Floor reinforcement for a wheeled gas heater's front shell. x is from the centre, y rearward from the shell's rear edge, z up from the ground; mm.

- Lies on the shell's thin floor, top face z = 52.8, flat to x = ±192. In front the flat ends on a curve, which comes back to y = -64 at x = ±189.
- Takes two castors with M8 stems at (±167, -47). Their shoulders bear upward at z = 48.8, through 30 mm holes in the shell. Each pushes up with 100 N.
- Passes burner air: the shell has six slots, 65 × 16, at 85 × 28 pitch about (0, -32).
- Hinges a cylinder tray that folds up 90°. The tray's sides are at x = ±190, its front edge at y = 22 and its top at z = 54. Pivot pins of 4.8 diameter stand out at y = 36, z = 47, with 1.6 between tray and pin head.
- Warm, dry room air.
- 100,000 a year.

One pressing can do all three jobs: spread the castor load, pass the air and carry the hinge. I use 1.2 mm DC01 steel from a progressive die, spot welded to the shell and powder coated with it.

The castor shoulders sit 4 mm below the shell's floor, so the plate has two seats sunk 4 mm with 45° walls and a 20 mm flat. They pass through the shell's 30 mm holes, and the castor nuts sit down inside them. The stem holes are 8.6 mm.

Six slots match the shell's and give about 59 cm² of air inlet. The front corners are cut off by 9 mm to clear the curved shell.

Behind the shell, the plate's ends turn down into two lugs with 5.2 mm holes for the pivots. They stand 0.3 mm off the tray's sides, and at 1.2 mm thick they fit under the pin heads. The flat web stops at y = 20, 2 mm before the tray, and only the lugs run on beside it.

The model, in OpenSCAD:

```openscad
/* Floor plate. */

$fn = 96;

HALF = 210;
DECK = 54;
T_FRAME = 1.2;
KNEE = 1 + T_FRAME / 2;
TRAY_X = 190;
TRAY_Y = [22, 339];
POCKET = 4;
CASTORS = [[-167, -47], [167, -47]];
CASTOR_SEAT = DECK - POCKET - T_FRAME;
SEAT_D = 20;
STEM_HOLE = 8.6;
TRAY_PIVOT = [36, 47];
PIVOT_HOLE = 5.2;
PLAY = 0.3;
AXIS_Y = -32;
eps = 0.01;

y = TRAY_PIVOT[0];
z = TRAY_PIVOT[1];
x = TRAY_X + PLAY + T_FRAME / 2;
mid = DECK - T_FRAME / 2;

// A block with rounded edges, its sides and top offset from the middle of the bent sheet.
module arch(offset, over) {
    hull()
        for (side_x = [-1, 1], edge_z = [0, mid - KNEE])
            translate([side_x * (x - KNEE), y + 7 + over, edge_z])
                rotate([90, 0, 0])
                    cylinder(r = KNEE + offset, h = y + 7 - 2 + 2 * over);
}

module side() {
    rotate([90, 0, 90])
        linear_extrude(2 * HALF, center = true)
            difference() {
                polygon([
                    [2, DECK + 1], [2, z], [12, z - 7], [y + 7, z - 7], [y + 7, z + 4],
                    [TRAY_Y[0] - 2, z + 4], [TRAY_Y[0] - 2, DECK + 1]
                ]);
                translate(TRAY_PIVOT) circle(d = PIVOT_HOLE);
            }
}

module floor_sheet() {
    half_x = x - KNEE;
    front = 2 - 69;
    chamfer = 9;
    translate([0, 0, DECK - T_FRAME])
        linear_extrude(T_FRAME)
            polygon([
                [-half_x, 2 + eps], [-half_x, front + chamfer], [-half_x + chamfer, front],
                [half_x - chamfer, front], [half_x, front + chamfer], [half_x, 2 + eps]
            ]);
}

// The cone runs on by eps, into the floor or out of the deck.
module seat() {
    translate([0, 0, CASTOR_SEAT])
        cylinder(r1 = SEAT_D / 2, r2 = SEAT_D / 2 + POCKET + eps, h = POCKET + eps);
}

module slot(length, d) {
    hull()
        for (end = [-1, 1])
            translate([end * (length - d) / 2, 0, 0])
                cylinder(d = d, h = 10 + eps);
}

difference() {
    union() {
        intersection() {
            difference() {
                arch(T_FRAME / 2, eps);
                arch(-T_FRAME / 2, 2 * eps);
            }
            side();
        }
        floor_sheet();
        for (at = CASTORS) translate(at) seat();
    }

    for (at = CASTORS) translate([at[0], at[1], T_FRAME]) seat();

    // slots
    for (i = [-1, 0, 1], j = [-0.5, 0.5])
        translate([i * 85, AXIS_Y + j * 28, DECK - 10])
            slot(65, 16);

    // stems
    for (at = CASTORS)
        translate([at[0], at[1], DECK - 10])
            cylinder(d = STEM_HOLE, h = 10 + eps);
}
```
